Above and behind the rotor of a flail mower, one part must contain stones and chips and tie the housing together. All sizes run from the rotor's axis, where hammers sweep a circle of 457 mm. The housing's side plates have their inner faces 767 mm to each side. A square beam of 100 mm lies behind, its front face 266 mm back, from 25 mm below the axis to 75 above. Inside go a wear liner 6.4 mm thick and, on it, two cutting bars 40 mm wide and 19 thick. Each bar has six M12 threads, 260 mm apart, and must clear the hammers by at least 10 mm. The front stays open. 80 a year.

A single S355 plate, 9.5 mm thick and 1,534 mm wide, is folded twice and fits between the side plates. Folding leaves no weld across the path of the stones, and the flat faces give the bars and the beam a straight seat.

The roof lies 264 mm above the axis, from 127 mm ahead to 128 behind. It then slopes down at 48° and ends in an upright flange, 266 mm back, which lies flat against the beam. The inner fold radii are 22 mm.

One row of six 13.5 mm holes is near the roof's front edge and one high on the slope. With plate, liner and bar counted, the roof bar's face is 229 mm above the axis and its nearest edge 77 mm ahead, so it stands 242 mm from the axis. The hammers reach 228.5, which leaves 13 mm; the slope's bar has about the same. The bolts go in from outside, where they can be reached.

CAD program (CadQuery, mm):

```python
"""Head shell. x runs to the rear and z up; the rotor's axis lies along y at x = -1648, z = 250."""

import math
import cadquery as cq


def polar(centre, radius, degrees):
    return centre[0] + radius * math.cos(math.radians(degrees)), centre[1] + radius * math.sin(math.radians(degrees))


def grid(xs, ys):
    return [(x, y) for y in ys for x in xs]


T6 = 6.35
T10 = 9.53
T16 = 15.88
FOLD_R = {T10: 22}
CLEAR = {12: 13.5}
HEAD_OUT = 783
HEAD_IN = HEAD_OUT - T16
ROOF_Z = 514
BAR_BOLTS = grid([0], range(-650, 651, 260))
HEAD_SHELL = [(-1775, ROOF_Z), (-1520, ROOF_Z), (-1382, 360), (-1382, 210)]


def heading(a, b):
    return math.degrees(math.atan2(b[1] - a[1], b[0] - a[0]))


def xyz(point, y):
    return point[0], y, point[1]


def prism(line, radius):
    """The full width of the head below and ahead of a line in the side view, with the line's corners rounded."""
    return (
        cq.Workplane("XZ")
        .polyline([*line, (line[0][0], line[-1][1])])
        .close()
        .extrude(HEAD_IN, both=True)
        .edges("|Y and (not <X) and (not <Z)")
        .fillet(radius)
    )


# the inside of the sheet, with sharp corners
slope = -heading(HEAD_SHELL[1], HEAD_SHELL[2])
inside = [
    (HEAD_SHELL[0][0], ROOF_Z - T10),
    (HEAD_SHELL[1][0] - T10 * math.tan(math.radians(slope / 2)), ROOF_Z - T10),
    (HEAD_SHELL[2][0] - T10, HEAD_SHELL[2][1] - T10 * math.tan(math.radians((90 - slope) / 2))),
    (HEAD_SHELL[3][0] - T10, HEAD_SHELL[3][1]),
]

BAR_SEATS = [
    cq.Plane(
        origin=xyz(polar(a, along, heading(a, b)), 0),
        xDir=xyz(polar((0, 0), 1, heading(a, b)), 0),
        normal=xyz(polar((0, 0), 1, heading(a, b) + 90), 0),
    )
    for a, b, along in zip(HEAD_SHELL, HEAD_SHELL[1:], (30, 45))
]  # on the outside of the shell

result = prism(HEAD_SHELL, FOLD_R[T10] + T10).cut(prism(inside, FOLD_R[T10]))
for seat in BAR_SEATS:
    result = result.cut(
        cq.Workplane(seat).pushPoints(BAR_BOLTS).circle(CLEAR[12] / 2).extrude(T10 + T6, both=True)
    )
```
